The right leg of the robot is a steel post that swings ±12° about a hip axis 435 mm above the floor. It needs a front cover. Measure from the post's axis and the floor, along a leg turned out by 8°.

A rear cover reaches forward to 30 mm ahead of the axis, with outer faces 75.2 mm inward and 71.2 mm outward. Behind its sides are M4 nuts, 20 mm ahead, at 185 and 335 mm height. A link bar, 18 to 25 mm inward and 48 to 68 mm ahead, comes up out of the leg's top.

The pelvis's lower edge is 402 mm up at 63 mm ahead, rising to 422 mm at 120 mm ahead. Keep 25 mm from it at full swing, for fingers. At the bottom the leg enters the foot, whose opening begins 116 mm ahead, 139 mm up. A flare will be riveted outside your cover at 120 mm height, 60 and 84 mm ahead. One a year; no load.

The top decides this cover. When the leg swings forward its front rises, so the top panel has to lie low: 361 mm at the front crease and 365 mm at its rear edge. At 12° it then comes to about 376 mm under the pelvis's edge, which leaves the 25 mm asked for.

It is 0.8 mm 5052-H32, laser-cut and folded: a shin panel with the top and two sides bent from it. The edges between top and sides stay open seams, so nothing is welded. For a single piece this needs no tool.

The sides lap 20 mm over the rear cover, and one M4 screw at each nut holds both. A slot 14 mm wide, open to the rear, runs 42 mm into the top. It clears the link bar by at least 3 mm and lets the cover slide on from the front. The shin leans forward from 94 mm at the bottom to 146 mm at the crease. Four 3.1 mm holes take the flare's rivets.

CAD program (build123d, mm):

```python
"""Leg shell right."""

import math
from functools import cache
from itertools import combinations
from build123d import *

SKIN, SKIN_R = 0.8, 1.0  # covers: thickness and inside radius
SEAM = 0.4  # open seam between two flanges
LAP = 20  # overlap of two covers
BEND_R = {SKIN: SKIN_R, 1.5: 1.5, 2: 2, 3: 4, 4: 5}  # inside radius for each thickness
CLEAR = {3: 3.4, 4: 4.5, 5: 5.5, 6: 6.6, 8: 8.4}
RIVET_PLAY = 0.1
LEG_X = (-76, 72)
LEG_FRONT = [(-94, 112), (-146, 361), (-30, 365)]  # y, z of its foot, its crease and the end of its top
LEG_SEAM = -10
LEG_BACK_TOP = 360
LINK_NOTCH = (-28, -14, -72)  # from x, to x, as far as y: the parallel link passes through the cover's top
SHIN_RIVETS = (-84, -60)
FLARE_RIVET_Z = 120
STRAP_Z = (185, 335)


def rounded_wire(points, radii):
    """A closed wire through points, each corner rounded by its radius."""
    corners = []
    for before, p, after, r in zip([points[-1], *points], points, [*points[1:], points[0]], radii):
        a, b = (before - p).normalized(), (after - p).normalized()
        half = math.radians(a.get_angle(b)) / 2
        back = r / math.tan(half)
        corners.append((p + a * back, p + (a + b).normalized() * (r / math.sin(half) - r), p + b * back) if r else (p,))
    edges = []
    for corner, following in zip(corners, [*corners[1:], corners[0]]):
        if len(corner) == 3:
            edges.append(Edge.make_three_point_arc(*corner))
        if (following[0] - corner[-1]).length > 1e-6:
            edges.append(Edge.make_line(corner[-1], following[0]))
    return Wire(edges)


def pierce(d, spots, way, depth=None):
    """Holes along way in the part at hand: through all, or from each spot to that depth."""
    way = Vector(way).normalized()
    start = Vector() if depth else way * -1500
    add([Solid.make_cylinder(d / 2, depth or 3000, Plane(Vector(p) + start, z_dir=way)) for p in spots], mode=Mode.SUBTRACT)


def mirrored(piece):
    with BuildPart() as other:
        add(mirror(piece, Plane.YZ, mode=Mode.PRIVATE))
    return other.part


class Panel:
    """One flat face of a folded piece, by its corners (x, y, z) or (x, y, z, radius)."""

    def __init__(self, corners):
        self.points = [Vector(*c[:3]) for c in corners]
        self.radii = [c[3] if len(c) > 3 else 0 for c in corners]
        self.cuts = []

    def edges(self):
        return list(zip(self.points, [*self.points[1:], self.points[0]]))

    def normal(self):
        return sum((a.cross(b) for a, b in self.edges()), Vector()).normalized()

    def turn_over(self):
        self.points.reverse()
        self.radii.reverse()

    def shared(self, other):
        """The stretch of edge in common, as this panel runs it, and whether the other runs it the same way."""
        for a, b in self.edges():
            way = (b - a).normalized()
            for c, d in other.edges():
                if max((p - a).cross(way).length for p in (c, d)) < 1e-4:
                    low, high = sorted((p - a).dot(way) for p in (c, d))
                    low, high = max(low, 0), min(high, (b - a).length)
                    if high - low > 1:
                        return a + way * low, a + way * high, (d - c).dot(way) > 0

    def set_back(self, p, q, depth, relief):
        """Takes depth off the edge from p to q, with a relief slot where the panel runs on past its end."""
        normal, way = self.normal(), (q - p).normalized()
        inward = normal.cross(way)

        def strip(a, b, deep):
            self.cuts.append(Face(Wire.make_polygon([a - inward * 0.01, b - inward * 0.01, b + inward * deep, a + inward * deep])))

        strip(p, q, depth)
        for end, out in ((p, -way), (q, way)):
            k = next((k for k, c in enumerate(self.points) if (c - end).length < 1e-4), None)
            corner = k is not None and (end - self.points[k - 1]).cross(self.points[(k + 1) % len(self.points)] - end).dot(normal) > 1e-3
            if corner:
                strip(end - out, end + out * 3 * depth, depth)
            elif relief:
                strip(end, end + out * relief, depth + relief / 2)

    def face(self):
        whole = Face(rounded_wire(self.points, self.radii))
        for cut in self.cuts:
            whole = max(whole.cut(cut).faces(), key=lambda f: f.area)
        return whole


def folded(t, panels, folds=None, relief=0.6):
    """Sheet of thickness t, folded from panels (name: corners on its outer face), into the part at hand.

    folds: (parent, child) pairs; a panel that is no child there folds from the first. Other edges that meet stay open seams.
    """
    r = BEND_R[t]
    panels = {name: Panel(corners) for name, corners in panels.items()}
    first, *others = panels
    parents = {child: parent for parent, child in folds or []}
    folds = [(panels[parents.get(name, first)], panels[name]) for name in others]
    if sum((p - panels[first].points[0]).dot(panels[first].normal()) for p in panels[others[0]].points) > 0:  # the first fold goes inward
        panels[first].turn_over()
    bends, ends = [], []
    for parent, child in folds:
        if parent.shared(child)[2]:
            child.turn_over()
        p, q, _ = parent.shared(child)
        angle = parent.normal().get_angle(child.normal())
        convex = parent.normal().cross(child.normal()).dot(q - p) > 0
        back = (r + t * convex) * math.tan(math.radians(angle) / 2)
        parent.set_back(p, q, back, max(t, 1))
        child.set_back(q, p, back, max(t, 1))
        bends.append((parent, child, p, q, angle, convex, back))
        ends += [(p, back), (q, back)]
    for a, b in combinations(panels.values(), 2):
        if (a, b) not in folds and (seam := a.shared(b)):
            half = math.radians(a.normal().get_angle(b.normal())) / 2
            back = t * math.tan(half) + SEAM / 2 / math.cos(half)
            a.set_back(seam[0], seam[1], back, 0)
            b.set_back(seam[1], seam[0], back, 0)
    for spot, _ in ends:  # a round relief where two bends meet
        meeting = [back for other, back in ends if (other - spot).length < 1e-4]
        for panel in panels.values():
            if len(meeting) > 1 and any((c - spot).length < 1e-4 for c in panel.points):
                panel.cuts.append(Face(Wire.make_circle(max(meeting) * math.sqrt(2) + relief, Plane(spot, z_dir=panel.normal()))))
    faces = {panel: panel.face() for panel in panels.values()}
    solids = [Solid.extrude(face, panel.normal() * -t) for panel, face in faces.items()]
    for parent, child, p, q, angle, convex, back in bends:
        way, normal = (q - p).normalized(), parent.normal()
        start = p + normal.cross(way) * back
        spans = []
        for panel, on_line in ((parent, start), (child, p - child.normal().cross(way) * back)):
            along = [s for v in faces[panel].vertices() if (Vector(v) - on_line).cross(way).length < 1e-4 and -4 * back < (s := (Vector(v) - on_line).dot(way)) < (q - p).length + 4 * back]
            spans.append((min(along), max(along)))
        a, b = start + way * max(s[0] for s in spans), start + way * min(s[1] for s in spans)
        section = Face(Wire.make_polygon([a, b, b - normal * t, a - normal * t]))
        solids.append(Solid.revolve(section, angle, Axis(start - normal * (r + t), way) if convex else Axis(start + normal * r, -way)))
    add(solids[0].fuse(*solids[1:], tol=1e-5))


def wall(x, *corners):
    """Corners (y, z) of a panel that stands at x."""
    return [(x, *c) for c in corners]


def band(x, a, b, radius=0):
    """A panel that runs across from x[0] to x[1] between the edges a and b, each (y, z); radius rounds the corners at b."""
    return [(x[0], *a), (x[1], *a), (x[1], *b, radius), (x[0], *b, radius)]


@cache
def make_leg_shell_left():
    foot, crease, top = LEG_FRONT
    side = [foot, crease, top, (LEG_SEAM, LEG_BACK_TOP), (LEG_SEAM, foot[1])]
    near, far, y = LINK_NOTCH
    z = crease[1] + (top[1] - crease[1]) * (y - crease[0]) / (top[0] - crease[0])
    knee = band(LEG_X, crease, top)
    knee[3:3] = [(far, *top, 2), (far, y, z, 2), (near, y, z, 2), (near, *top, 2)]
    with BuildPart() as shell:
        folded(SKIN, {"shin": band(LEG_X, foot, crease), "knee": knee, "inner": wall(LEG_X[0], *side), "outer": wall(LEG_X[1], *side)})
        pierce(CLEAR[4], [(0, LEG_SEAM - LAP / 2, z) for z in STRAP_Z], (1, 0, 0))
        pierce(3 + RIVET_PLAY, [(0, y, FLARE_RIVET_Z) for y in SHIN_RIVETS], (1, 0, 0))
    return shell.part


@cache
def make_leg_shell_right():
    return mirrored(make_leg_shell_left())


result = make_leg_shell_right()
```
